Three identical cross ribs, 1,200 a year, stiffen the 2 mm steel top of a delivery robot, which is 353 mm wide with side flanges whose inner faces lie 174.5 mm from the centre. Measured from the rib's middle at the deck's underside, the front rib stands on two 20 mm square uprights at ±45 mm and the rear one on two at ±100 mm, all with tops 22 mm down and central M6 threads reached from above through 14 mm deck holes; the third rib touches only the deck. Of the two on uprights, the front rib is nearer the load and carries 57% of a 50 kg payload, 139 N at each of two points 145 mm from the middle.

The front rib is the hard case: its load hangs 100 mm outside the uprights, so it sees 139 × 100 = 13,900 N mm. A hat section 34 mm wide and 22 mm high in 2 mm DC01 takes that at about 11 MPa, even through the screw holes. Stiffness, not strength, is what the depth buys.

The hat's open side faces the deck. Its 16 mm brims give a spot welder flat land on both sides, and its floor sits straight on the uprights. The channel is 30 mm wide inside, ample for an M6 head and key.

All three ribs have the same four 6.6 mm holes, at ±45 and ±100 mm, so one laser-cut and folded part serves everywhere and can't be fitted in the wrong place. At 324 mm long it stops 12.5 mm short of each deck flange.

The model, in FreeCAD:

```python
"""Deck rib.

The origin is the middle of the floor's underside, level with the uprights' tops; the deck's underside lies at z = 22.
"""

import math

import FreeCAD as App
import Part
from FreeCAD import Vector

BRACKET_T = 2
CLEAR = {3: 3.4, 4: 4.5, 5: 5.5, 6: 6.6}  # ISO 273, medium
FRONT_POST_X = 45
FRONT_POST_Y = -125
REAR_POST_X = 100
REAR_POST_Y = 233
POSTS = [(s * x, y) for x, y in ((FRONT_POST_X, FRONT_POST_Y), (REAR_POST_X, REAR_POST_Y)) for s in (1, -1)]
RIB_L, RIB_W, RIB_H, RIB_BRIM = 324, 34, 22, 16


def rounded(corners):
    """A face outlined by (point, radius) corners; a radius of 0 keeps the corner sharp."""
    bends = []
    for k, (p, r) in enumerate(corners):
        if r == 0:
            bends.append((p, None, p))
            continue
        a = (corners[k - 1][0] - p).normalize()
        b = (corners[(k + 1) % len(corners)][0] - p).normalize()
        half = a.getAngle(b) / 2
        start = p + a * (r / math.tan(half))
        end = p + b * (r / math.tan(half))
        middle = p + (a + b).normalize() * (r / math.sin(half) - r)
        bends.append((start, middle, end))
    edges = []
    for k, (start, middle, end) in enumerate(bends):
        edges.append(Part.LineSegment(bends[k - 1][2], start).toShape())
        if middle is not None:
            edges.append(Part.Arc(start, middle, end).toShape())
    return Part.Face(Part.Wire(edges))


def bent(points, t, r):
    """The section of a folded sheet: one face runs through the (y, z) points, and the sheet lies to its left."""
    near = [Vector(0, y, z) for y, z in points]
    ways = [(b - a).normalize() for a, b in zip(near, near[1:])]
    lefts = [Vector(0, -w.z, w.y) for w in ways]
    mitres = [lefts[0], *((a + b) * (1 / (1 + a.dot(b))) for a, b in zip(lefts, lefts[1:])), lefts[-1]]
    far = [p + m * t for p, m in zip(near, mitres)]
    near_r, far_r = [0], [0]
    for a, b in zip(ways, ways[1:]):
        left_turn = a.cross(b).x > 0
        near_r.append(r + t if left_turn else r)
        far_r.append(r if left_turn else r + t)
    near_r.append(0)
    far_r.append(0)
    return rounded(list(zip(near, near_r)) + list(zip(far, far_r))[::-1])


web, brim, under = RIB_W / 2, RIB_W / 2 + RIB_BRIM, RIB_H - BRACKET_T
section = bent([(-brim, under), (-web, under), (-web, 0), (web, 0), (web, under), (brim, under)], BRACKET_T, BRACKET_T)
rib = section.translated(Vector(-RIB_L / 2, 0, 0)).extrude(Vector(RIB_L, 0, 0))
for x, _ in POSTS:
    rib = rib.cut(Part.makeCylinder(CLEAR[6] / 2, 2 * BRACKET_T, Vector(x, 0, -BRACKET_T / 2)))

result = rib
Part.show(result)
```
